This is the top half of a toy quadcopter's body, 60,000 a year. Heights count from the seam with the lower half, which meets it 54 mm from the centre at the nose, 57 at the tail and 43.3 at the sides, along four diagonal arms 18.4 mm wide, and round pods of 17.8 mm radius, 130.3 mm out. Ten 1.7 x 6 mm tapping screws come up from seats at -2.6 mm: on each diagonal at 65 and 146 mm, and 32 mm to either side of the centre. In each pod it must steady a bearing column, 6.6 mm across and 130.8 mm out, whose top is at 15.5 mm, and keep an 8.5 mm motor, 120.3 mm out and with its top at 10.8 mm, from creeping upward. It also holds down a light strip in each arm, 92 mm out, top at -1.4 mm, and through it the lens that the strip stands on. Blades sweep above 18 mm. Heat must escape, and the 161 g craft may fall 1 m on its back.

The shell is a large, thin cover with many fixed points inside, so I mould it in ABS, which is tough and takes tapping screws. The wall is 0.9 mm to save mass, and 0.7 mm where panels are sunk into the flanks.

Above a 2 mm band at the seam, which leans 2°, the flanks of body and arms lean at least 18°, so the shell leaves the mould easily. The deck falls from 14.9 mm at the centre to about 8 mm before the pods, well under the blades. The canopy's shape is styling.

Each pod's roof has a 6.85 mm hole for the column, with a funnel below it, because four columns must enter at once. A rib ends 0.15 mm above each motor, which stops it from creeping out without pressing on it. Two ribs reach each light strip, 12 mm either side of its middle.

The screw bosses are 3.8 mm across with 1.4 mm pilots and reach down to -1.5 mm, so a screw goes 4.9 mm in. Forty upright slots, 1.3 mm wide, vent the arms. They all face the waists, where four slides can form them.

The part in CadQuery (millimetres):

```python
"""Upper shell."""

import math
import cadquery as cq


def tan(degrees):
    return math.tan(math.radians(degrees))


def sec(degrees):
    return 1 / math.cos(math.radians(degrees))


ROTOR_SPACING = 185
ROTOR_STATION = ROTOR_SPACING / math.sqrt(2)
ARM_ANGLES = (45, 135, 225, 315)
WALL = 0.9  # the thinnest ABS that fills so large a shell; the small sunk panels leave 0.7
DRAFT = 0.75
NOSE_EDGE = [(0, 54, 20, 36), (18, 54.5, 20, 35), (34, 57.5, 20, 30), (48, 64, 19, 26), (60, 73.5, 18, 24), (70, 83, 18, 24), (79, 92, 18, 24)]
TAIL_EDGE = [(0, 57, 49, 40), (18, 57.2, 45, 39), (34, 59.5, 32, 32), (48, 65, 22, 27), (60, 73.7, 18, 24), (70, 83, 18, 24), (79, 92, 18, 24)]
SIDE_EDGE = [(0, 43.3, 20, 38), (17, 44.8, 20, 36), (33, 50.8, 20, 29), (46.5, 61, 19, 25), (60, 73, 18, 24), (70, 83, 18, 24), (79, 92, 18, 24)]
# each row: x, y, lower lean, upper lean
WAISTS = {0: NOSE_EDGE, 90: SIDE_EDGE, 180: TAIL_EDGE, 270: SIDE_EDGE}
UPPER_BAND = 2
BAND_LEAN = 2
DECK_Z = 14.9
DECK_RADIUS = 950
SHOULDER_RADIUS = 3
CANOPY_CREST = [(44, 8.5), (37, 14.4), (24, 21.6), (12, 24.6), (-3, 25.6), (-17, 24.7), (-30.5, 21.2), (-39.5, 16.9), (-47.5, 11.8), (-52, 7.2), (-54, 2.5)]
CANOPY_AXIS_Z, CANOPY_BLEND = -26, 5
UPPER_POD = [(0, 17.8, 0.5), (6, 17.4, 0.75), (11, 16.75, 1.25), (15.3, 15.9, 1.95)]
POD_EDGE_RADIUS = 1.5
POD_TOP_Z = UPPER_POD[-1][0]
PANEL_DEPTH = 0.2
END_PANEL = [(35, 6.4), (60, 3.2), (60, 7.6), (34.5, 10.9)]
SIDE_PANEL = [(33.5, 3.4), (60, 3.2), (60, 7.5), (35.5, 11.2)]
UPPER_VENT_START, UPPER_VENT_PITCH, UPPER_VENT_WIDTH = 40.3, 4.2, 1.3
END_UPPER_VENTS = [(6.5, 9.8), (5.8, 9.2), (5.2, 8.6), (4.6, 8), (4.1, 7.4)]
SIDE_UPPER_VENTS = [(5.3, 9.9), (4.9, 9.2), (4.5, 8.5), (4.2, 7.9), (3.9, 7.3)]
SCALLOP = [(-20.5, 6.4), (20.5, 6.4), (25, 12.2), (-25, 12.2)]
CHEVRONS, CHEVRON_START, CHEVRON_PITCH, CHEVRON_SWEEP = 6, 63, 4, 1.5
CHEVRON_REACH, CHEVRON_NARROWING, CHEVRON_WIDTH, CHEVRON_HEIGHT = 6.5, 0.4, 1.6, 0.3
CUFF_STATION, CUFF_LENGTH, CUFF_Z, CUFF_Y = 104, 8, 2.4, 7.5
LONG_SCREW = 6
PILOT_D = 1.4
BOSS_D = 3.8
WELL_TOP_Z = -1.5
LUG_OFFSET, ARM_SCREW_STATION, WAIST_SCREW_X = 15.2, 65, 32
MODULE = 0.3
PINION_TEETH = 11
GEAR_TEETH = 59
MOTOR_OFFSET = MODULE * (PINION_TEETH + GEAR_TEETH) / 2
MOTOR_LENGTH = 20
MOTOR_STOP_GAP = 0.15
CARRIER_Z, CARRIER_PLATE, CARRIER_WALL = -10.2, 1.0, 0.8
MOTOR_Z = CARRIER_Z + CARRIER_PLATE
BUSH_D = 5
COLUMN_D = BUSH_D + 2 * CARRIER_WALL
COLUMN_DRAFT = 0.55
POD_HOLE_D, POD_HOLE_Z = COLUMN_D + 0.25, POD_TOP_Z - 1.4  # the seat of the column's top in the upper shell
LENS_STATION = 92
STRIP = (34, 6, 0.8)
STRIP_Z = -2.2
STRIP_RIB_X = 12
FAR = 170


def together(solids):
    return cq.Workplane(obj=cq.Compound.makeCompound(solids))


def turned(shape, angle):
    return shape.rotate(cq.Vector(0, 0, 0), cq.Vector(0, 0, 1), angle)


def post(d, root, tip, *places, draft=DRAFT):
    """Round posts or core pins, d across at height root and narrowing toward height tip."""
    ends = [(root, d / 2), (tip, d / 2 - abs(tip - root) * tan(draft))]
    (low, low_radius), (high, high_radius) = sorted(ends)
    cone = cq.Solid.makeCone(low_radius, high_radius, high - low)
    return together([cone.moved(cq.Location((x, y, low))) for x, y in places])


def rib(size, root, tip, *places, draft=DRAFT):
    """Ribs, pads or pockets of that size in plan at height root, narrowing toward height tip."""
    return (
        cq.Workplane("XY", origin=(0, 0, root))
        .pushPoints(places or [(0, 0)])
        .rect(*size)
        .extrude(tip - root, taper=draft)
    )


def boss(root, top, pilot, *places):
    """Screw bosses, BOSS_D across at the top, each with a chamfered pilot hole of that depth."""
    way = math.copysign(1, top - root)
    return (
        post(BOSS_D + 2 * abs(top - root) * tan(DRAFT), root, top, *places)
        .cut(post(PILOT_D, top, top - way * pilot, *places))
        .cut(post(PILOT_D + 0.5, top, top - way * 0.4, *places, draft=35))
    )


def facing(along):
    """The plane square to Y at that y, with x to the right and z up; it extrudes toward -Y."""
    return cq.Workplane("XZ", origin=(0, along, 0))


def on_arms(*shapes):
    return together([turned(solid, angle) for angle in ARM_ANGLES for shape in shapes for solid in shape.solids().vals()])


def both_sides(x, y):
    return [(x, y), (-x, y)]


def four_corners(x, y):
    return [*both_sides(x, y), *both_sides(x, -y)]


def at_stations(station):
    return four_corners(station / math.sqrt(2), station / math.sqrt(2))


BODY_SCREWS = [*at_stations(ARM_SCREW_STATION), *both_sides(WAIST_SCREW_X, 0)]


def length_run(points):
    """The length run up to each point."""
    run = [0.0]
    for a, b in zip(points, points[1:]):
        run.append(run[-1] + math.dist(a, b))
    return run


def tangents(points):
    """The directions of the spline through those points, at each of them."""
    run = length_run(points)
    edge = cq.Edge.makeSpline([cq.Vector(*point) for point in points], parameters=run)
    return [edge.tangentAt(along, mode="parameter") for along in run]


def plan(z, inset):
    """The X of the body at height z, drawn in from the seam by inset(upper lean, lower lean)."""
    edges = []
    for turn, half in WAISTS.items():
        # a waist from one arm to the next
        rows = [(-row[0], *row[1:]) for row in half[:0:-1]] + half
        seam = [row[:2] for row in rows]
        points = [
            cq.Vector(x, y, z) + cq.Vector(way.y, -way.x, 0) * inset(*leans)
            for (x, y, *leans), way in zip(rows, tangents(seam))
        ]
        edges.append(turned(cq.Edge.makeSpline(points, parameters=length_run(seam)), turn))
    ends = [cq.Edge.makeLine(a.startPoint(), b.endPoint()) for a, b in zip(edges, edges[1:] + edges[:1])]
    return cq.Wire.assembleEdges([edge for pair in zip(edges, ends) for edge in pair])


def deck_ball(radius):
    """A ball about the centre of the deck's curve, with its poles and seam away from the deck."""
    return (
        cq.Workplane("XY")
        .sphere(radius)
        .rotate((0, 0, 0), (0, 1, 0), 90)
        .translate((0, 0, DECK_Z - DECK_RADIUS))
    )


def upper_body(depth):
    """Deck and arms above the seam, that far under the skin."""
    band, top = UPPER_BAND * tan(BAND_LEAN), DECK_Z + 1
    sections = [
        plan(-depth, lambda lean, _: depth),
        plan(UPPER_BAND, lambda lean, _: band + depth * sec(lean)),
        plan(top, lambda lean, _: band + depth * sec(lean) + (top - UPPER_BAND) * tan(lean)),
    ]
    return (
        cq.Workplane(obj=cq.Solid.makeLoft(sections, True))
        .intersect(deck_ball(DECK_RADIUS - depth))
        .edges()
        .filter(lambda edge: edge.Length() > 40 and edge.startPoint().z > UPPER_BAND + 1)
        .fillet(SHOULDER_RADIUS - depth)
    )


def canopy(depth):
    points = [(y - way.y * depth, z + way.x * depth) for (y, z), way in zip(CANOPY_CREST, tangents(CANOPY_CREST))]
    return (
        cq.Workplane("YZ")
        .spline(points)
        .lineTo(points[-1][0], CANOPY_AXIS_Z)
        .lineTo(points[0][0], CANOPY_AXIS_Z)
        .close()
        .revolve(360, (0, CANOPY_AXIS_Z), (1, CANOPY_AXIS_Z))
        .rotate((0, 0, CANOPY_AXIS_Z), (0, 1, CANOPY_AXIS_Z), 180)
        .intersect(rib((FAR, FAR), 3, FAR, draft=0))
        .intersect(rib((70, FAR), 0, FAR, draft=0))
    )


def crowned_body(depth):
    """The upper body with the canopy blended into it, that far under the skin."""
    return (
        upper_body(depth)
        .union(canopy(depth))
        .faces("%REVOLUTION")
        .edges()
        .fillet(CANOPY_BLEND + depth)
    )


def pod(depth):
    """The upper half of a pod on the +X arm, that far under the skin."""
    heights = [-depth, *(row[0] for row in UPPER_POD[1:-1]), POD_TOP_Z - depth]
    rings = [
        cq.Workplane(cq.Plane((ROTOR_STATION - shift, 0, z), (-1, 0, 0), (0, 0, 1))).circle(radius - depth).val()
        for z, (_, radius, shift) in zip(heights, UPPER_POD)
    ]
    return cq.Workplane(obj=cq.Solid.makeLoft(rings)).faces(">Z").edges().fillet(POD_EDGE_RADIUS - depth)


def on_waists(feature):
    """The feature at both ends of all four waists."""
    found = []
    for turn in WAISTS:
        for solid in feature(turn).solids().vals():
            found += [turned(solid, turn), turned(solid.mirror("YZ"), turn)]
    return together(found)


def inside_wall(turn, along, depth):
    """The y that far inside the seam of that waist."""
    half = WAISTS[turn]
    (x0, y0, *_), (x1, y1, *_) = next((a, b) for a, b in zip(half, half[1:]) if b[0] >= along)
    return y0 + (y1 - y0) * (along - x0) / (x1 - x0) - depth


def vent_panel(turn):
    corners = SIDE_PANEL if turn % 180 else END_PANEL
    reach = cq.Workplane("XY").polyline([(20, 28), (70, 72), (70, FAR), (20, FAR)]).close().extrude(DECK_Z)
    return facing(0).polyline(corners).close().extrude(-FAR).edges("|Y").fillet(0.8).intersect(reach)


def upper_vents(turn):
    vents = []
    for k, (low, high) in enumerate(SIDE_UPPER_VENTS if turn % 180 else END_UPPER_VENTS):
        along = UPPER_VENT_START + k * UPPER_VENT_PITCH
        vent = (
            facing(inside_wall(turn, along, 9))
            .center(along, (low + high) / 2)
            .slot2D(high - low, UPPER_VENT_WIDTH, 90)
            .extrude(-12)
        )
        vents += vent.solids().vals()
    return together(vents)


def scallop(turn):
    return facing(30).polyline(SCALLOP).close().extrude(-FAR).rotate((0, 0, 0), (0, 0, 1), turn)


def cuffs():
    """They run out toward the arm's shoulder, so that the cavity lifts off them."""
    growth = 2 * (DECK_Z - CUFF_Z) * tan(DRAFT)
    places = [(CUFF_STATION, side * (CUFF_Y + 3)) for side in (1, -1)]
    return on_arms(rib((CUFF_LENGTH + growth, 6 + growth), DECK_Z, CUFF_Z, *places))


def chevrons():
    """The ribs on the deck of the +X arm."""
    ribs = cq.Workplane("XY", origin=(0, 0, UPPER_BAND))
    for k in range(CHEVRONS):
        apex, reach = CHEVRON_START + k * CHEVRON_PITCH, CHEVRON_REACH - k * CHEVRON_NARROWING
        edge = [(apex + CHEVRON_SWEEP * abs(y), y) for y in (reach, 0, -reach)]
        ribs = ribs.polyline([*edge, *((x + CHEVRON_WIDTH, y) for x, y in edge[::-1])]).close()
    return ribs.extrude(DECK_Z).intersect(deck_ball(DECK_RADIUS + CHEVRON_HEIGHT))


def sunk(prisms):
    """What of the prisms lies outside the body: the steel that sinks a panel into the skin."""
    return prisms.cut(upper_body(PANEL_DEPTH))


def pod_holes():
    return (
        cq.Workplane("XY", origin=(0, 0, POD_HOLE_Z))
        .pushPoints(at_stations(ROTOR_STATION))
        .circle(POD_HOLE_D / 2)
        .extrude(POD_TOP_Z + 0.1 - POD_HOLE_Z)
    )


def upper_outside():
    return (
        crowned_body(0)
        .union(on_arms(pod(0), chevrons()))
        .cut(sunk(scallop(90).union(scallop(270)).union(cuffs())))
        .cut(pod_holes())
    )


def upper_room():
    return crowned_body(WALL).union(on_arms(pod(WALL)))


def upper_features():
    """Screw bosses; in each pod a funnel that takes the carrier's column and a rib over the motor; in each arm two ribs that hold light strip and lens down."""
    funnel = post(POD_HOLE_D + 3, POD_TOP_Z, POD_HOLE_Z - 1, (ROTOR_STATION, 0)).cut(
        post(POD_HOLE_D, POD_HOLE_Z, POD_HOLE_Z - 1.1, (ROTOR_STATION, 0), draft=-30)
    )
    lug_boss = boss(DECK_Z + 2, WELL_TOP_Z, LONG_SCREW, (ROTOR_STATION + LUG_OFFSET, 0))
    motor_stop = rib((4, WALL + 0.1), POD_TOP_Z, MOTOR_Z + MOTOR_LENGTH + MOTOR_STOP_GAP, (ROTOR_STATION - MOTOR_OFFSET + 1.8, 0))
    strip_ribs = rib((2.8, WALL + 0.25), DECK_Z - 2, STRIP_Z + STRIP[2], (LENS_STATION - STRIP_RIB_X, 0), (LENS_STATION + STRIP_RIB_X, 0), draft=COLUMN_DRAFT)
    body_bosses = boss(DECK_Z + 2, WELL_TOP_Z, 2 * LONG_SCREW, *BODY_SCREWS)
    return together([*on_arms(funnel, lug_boss, motor_stop, strip_ribs).solids().vals(), *body_bosses.solids().vals()])


def hollowed(outside, room, features):
    """A half shell: the features stand in its room, end at its skin, and may reach across the seam."""
    hollow = room.cut(features)
    across = features.intersect(rib((2 * FAR, 2 * FAR), 0, -FAR, draft=0))
    return outside.cut(hollow).union(across)


shell = (
    hollowed(upper_outside(), upper_room(), upper_features())
    .cut(sunk(on_waists(vent_panel)))
    .cut(on_waists(upper_vents))
)

result = shell
```
